Job: join a torch arm's holder to the two fins of a height slide, so that the arm's load can't twist the joint.

Datum: x from the slide's middle, z from the fins' lower edge, forward distances from the front of the slide's fixed case.

- Fins: 7 mm wide at x ±12, z 0 to 31, ending 3 mm forward. Seen from the front, their corners are rounded to 3 mm. Each has M4 threads at z 6 and 25.
- The case stands behind everything above z 32 when the slide is up, and must not be touched.
- Holder: 36 mm wide, z -1 to 65, its back 7.3 mm forward. A groove 28.1 mm wide in that back has its floor 9 mm forward. Four M4 screws come through the holder at x ±10, z 46 and 59.
- Load from 5 kg at the torch: 49 N down, 18 N m turning the joint in its own plane, 15 N m tipping it forward.
- The plate goes on before the holder. 150 a year.

Screws alone would have to hold 18 N m by friction, so the plate is keyed to both neighbours. It is milled from 6061 and anodised.

Its back is 1 mm forward of the case and its front 7 mm, so it is 6 mm thick. The fins end 3 mm forward, which gives two grooves 2 mm deep and 7.1 mm wide. Over the fins 4 mm of metal remains. That is enough for countersunk M4 heads, which must lie flush because the holder covers them.

Above the fins a boss 28 mm wide and 2 mm high fills the holder's groove and bears on its floor. It runs from z 31 to 65, so all four holder screws pull through it. There the plate is 8 mm thick, two diameters of M4 thread in aluminium.

Width and height follow the holder, 36 x 66 mm, so no edge stands out to catch spatter.

The part in CadQuery (millimetres):

```python
"""Carrier plate. The fins' lower edge lies at z = 52 and the case's front at y = -40; forward is -y."""

import cadquery as cq

CLEAR = {2.5: 2.9, 3: 3.4, 4: 4.5, 5: 5.5, 6: 6.6, 8: 9}  # ISO 273 medium
SUNK_HEAD = 2.24  # ISO 10642, times the thread
SLOTS_X, FIN_W = (-12, 12), 7
FIN_Z, FIN_SCREWS_Z, KEY_DEPTH = (52, 83), (58, 77), 2
HOLDER_W = 36
HOLDER_Z = (51, 117)
HOLDER_SCREWS_X = (-10, 10)
HOLDER_SCREWS_Z = (98, 111)
CARRIER_PLATE_Y, HOLDER_KEY_W = (-47, -41), 28  # the plate passes 1 before the slide's case

HOLDER_BACK = CARRIER_PLATE_Y[0]
FIN_FACE, HOLDER_KEY = CARRIER_PLATE_Y[1] - KEY_DEPTH, HOLDER_BACK - KEY_DEPTH  # the fins key into the plate, and the plate into the rod holder

plate = cq.Workplane(origin=(0, HOLDER_BACK, HOLDER_Z[0])).box(
    HOLDER_W, CARRIER_PLATE_Y[1] - HOLDER_BACK, HOLDER_Z[1] - HOLDER_Z[0], centered=(True, False, False)
)
key = cq.Workplane(origin=(0, HOLDER_KEY, FIN_Z[1])).box(
    HOLDER_KEY_W, KEY_DEPTH, HOLDER_Z[1] - FIN_Z[1], centered=(True, False, False)
)
plate = plate.union(key)

for x in SLOTS_X:
    slot = (
        cq.Workplane(origin=(x, FIN_FACE, 0))
        .box(FIN_W + 0.1, -FIN_FACE, FIN_Z[1] + 0.5, centered=(True, False, False))
        .edges("|Y")
        .fillet(3)
    )
    plate = plate.cut(slot)

# For ISO 10642 screws.
plate = (
    plate.copyWorkplane(cq.Workplane("XZ", origin=(0, HOLDER_BACK, 0)))
    .pushPoints([(x, z) for x in SLOTS_X for z in FIN_SCREWS_Z])
    .cskHole(CLEAR[4], SUNK_HEAD * 4, 90)
)
plate = (
    plate.copyWorkplane(cq.Workplane("XZ", origin=(0, HOLDER_KEY, 0)))
    .pushPoints([(x, z) for x in HOLDER_SCREWS_X for z in HOLDER_SCREWS_Z])
    .hole(4)
)

result = plate
```
